This shaft carries the overhung feed roller of a carrier tape machine and is turned by a stepper in line behind it, with up to 1.2 N m and 3,000 starts an hour. Measured from the front face of the front bearing, two 15 × 28 × 7 mm ball bearings, with inner rings 19.2 mm outside, lie 0 to 7 and 99.5 to 106.5 mm behind, a roller core bored 15 mm sits 1 to 116 mm in front, and a coupling hub bored 8 mm grips from 110.5 to 120.5 mm behind, where the shaft must end to leave the coupling free to flex. A grub screw holds each hub on the shaft: the core's, M5, is 8.5 mm in front, and the coupling's, M4, 115.5 mm behind. The housing grips the rear bearing's outer ring and lets the front one slide in from the front, against a shoulder; two press rollers push up with 30 N each, or 105 N at full air pressure, 29.5 and 98.9 mm in front; 120 are needed a year.

The greatest bending is at the front bearing. At full air pressure it is 105 × (33 + 102.4) = 14,200 N mm, and a 15 mm shaft has a section modulus of 331 mm³, so the stress is 43 MPa. Plain 303 stainless bar, turned and not hardened, is ample.

Each bearing gets one tight ring. The front one is pressed on a 15.008 mm seat against an 18 mm collar, which touches only the inner ring. Behind it the shaft is 14.99 mm, so that bearing slides up from the rear, and the rear bearing's inner ring slides on too. A circlip in a 1.1 mm groove behind the rear bearing then keeps the shaft in.

The roller's end is 14.97 mm, so the core slips on, and runs the core's full length to support it. A flat under the roller's screw and another under the coupling's take the torque, and burrs from the screws do not jam either hub.

The part in build123d (millimetres):

```python
"""Feed shaft, along z, with the roller's end toward +z. The front face of the front bearing is at z = -32."""

from math import acos, cos, radians, sin, tan
from typing import NamedTuple
from build123d import *

PX = (1, 0, 0)
PY = (0, 1, 0)
UP = (0, 0, 1)
CUT = Mode.SUBTRACT
GRUB = "ISO4026"
BEARINGS = {"625": (5, 8.5, 16, 5), "6001": (12, 17.1, 28, 8), "6901": (12, 15.8, 24, 6), "6902": (15, 19.2, 28, 7)}  # bore, inner ring, outside, width
SHAFT_PRESS = 0.008
RING_SLIDE = 0.01
CIRCLIP_GROOVE = 1.1
CIRCLIPS = {12: (11.5, 14.6), 15: (14.3, 18.2)}  # DIN 471: groove, outside


def seat(at, way, across=None):
    """A frame at a point, with its z along way."""
    return Plane(at, x_dir=across or (PY if abs(way[0]) > 0.999 else Vector(PX) - Vector(way) * way[0]), z_dir=way).location


def about(middle, size):
    return middle - size / 2, middle + size / 2


def polar(r, angle, z=0):
    return r * cos(radians(angle)), r * sin(radians(angle)), z


class Screws(NamedTuple):
    """A set of like screws. Each seat lies under a head, with its z pointing away from the work. Those in hubs and levers go in with thread locker."""
    kind: str
    d: int
    length: int
    seats: list

    def on(self, *frames):
        return self._replace(seats=[f * s for f in frames for s in self.seats])

    def pair(self, frames):
        rear = [seat((s.position.X, -s.position.Y, s.position.Z), ((w := s.z_axis.direction).X, -w.Y, w.Z)) for s in self.seats]
        return self._replace(seats=[frames[0] * s for s in rear] + [frames[1] * s for s in self.seats])

    def side(self, k):
        half = len(self.seats) // 2
        return self._replace(seats=self.seats[k * half:(k + 1) * half])


def radial(kind, d, length, tip, z, *angles):
    """Screws that point at the z axis, with their tips at the radius tip."""
    return Screws(kind, d, length, [seat(polar(tip + length, a, z), polar(1, a), UP) for a in angles])


SHEET = 1.52
BOX_Y = (-292, -121)
ROLLER_X = 415
ROLLER_Z = 179
ROLLER_Y = (-16, 84)
FEED_AT = seat((ROLLER_X, 0, ROLLER_Z), PY)
WALL_Y = BOX_Y[1] - SHEET
SPINE_T = 7.94
SPINE_Y = WALL_Y - SPINE_T
FEED_HOUSING_Y = (SPINE_Y - 8, -32)
FEED_D, ROLLER_FLAT, COUPLING_FLAT, FEED_GROOVE = BEARINGS["6902"][0], 7, -3.5, (FEED_HOUSING_Y[0] - CIRCLIP_GROOVE, FEED_HOUSING_Y[0])
ROLLER_SCREW = radial(GRUB, 5, 10, ROLLER_FLAT, -23.5, 0)
STEPPER_SHAFT_L = 21
STEPPER_MOUNT_L = 53
STEPPER_AT = FEED_AT * Pos(0, 0, SPINE_Y - STEPPER_MOUNT_L) * Rot(0, 0, 180)
COUPLING_L, COUPLING_HUB = 30, 10  # each shaft ends where its hub does, and leaves the beam free
COUPLING_AT = STEPPER_AT * Pos(0, 0, STEPPER_SHAFT_L - COUPLING_HUB)
FEED_SHAFT_END = COUPLING_AT.position.Y + COUPLING_L - COUPLING_HUB


def profile(plane, corners):
    """A closed sketch through corners (u, v) or (u, v, radius)."""
    points, runs = [Vector(c[0], c[1]) for c in corners], []
    for k, (p, corner) in enumerate(zip(points, corners)):
        if len(corner) == 2:
            runs.append((p, None, p))
            continue
        a, b = (points[k - 1] - p).normalized(), (points[(k + 1) % len(points)] - p).normalized()
        half, r = acos(a.dot(b)) / 2, corner[2]
        runs.append((p + a * (r / tan(half)), p + (a + b).normalized() * (r / sin(half) - r), p + b * (r / tan(half))))
    with BuildSketch(plane) as sketch:
        with BuildLine():
            for (start, middle, end), following in zip(runs, runs[1:] + runs[:1]):
                if middle is not None:
                    ThreePointArc(start, middle, end)
                if (following[0] - end).length > 1e-6:
                    Line(end, following[0])
        make_face()
    return sketch.sketch


def block(x, y, z, mode=Mode.ADD):
    with Locations((min(x), min(y), min(z))):
        Box(abs(x[1] - x[0]), abs(y[1] - y[0]), abs(z[1] - z[0]), align=Align.MIN, mode=mode)


def turned(*outline, mode=Mode.ADD):
    """A body of revolution about z, through corners (diameter, z)."""
    revolve(profile(Plane.XZ, [(c[0] / 2, *c[1:]) for c in outline]), Axis.Z, mode=mode)


def stepped(start, *steps, edge=0.5):
    """A shaft along z from start, in steps (diameter, end), chamfered at both ends."""
    corners, z = [], start
    for d, end in steps:
        corners, z = corners + [(d, z), (d, end)], end
    first, last = steps[0][0], steps[-1][0]
    turned((0, start), (first - 2 * edge, start), (first, start + edge), *corners[1:-1], (last, z - edge), (last - 2 * edge, z), (0, z))


y0, y1 = FEED_HOUSING_Y
with BuildPart() as part:
    stepped(FEED_SHAFT_END, (8, y0 - 3), (FEED_D - RING_SLIDE, FEED_GROOVE[0]), (CIRCLIPS[FEED_D][0], y0), (FEED_D - RING_SLIDE, y1 - BEARINGS["6902"][3]), (FEED_D + SHAFT_PRESS, y1),
            (18, y1 + 1), (FEED_D - 0.03, ROLLER_Y[1]))
    block((ROLLER_FLAT, 9), (-6, 6), about(ROLLER_SCREW.seats[0].position.Z, 10), CUT)
    block((-5, COUPLING_FLAT), (-4, 4), (FEED_SHAFT_END, y0 - 5), CUT)

result = part.part
```
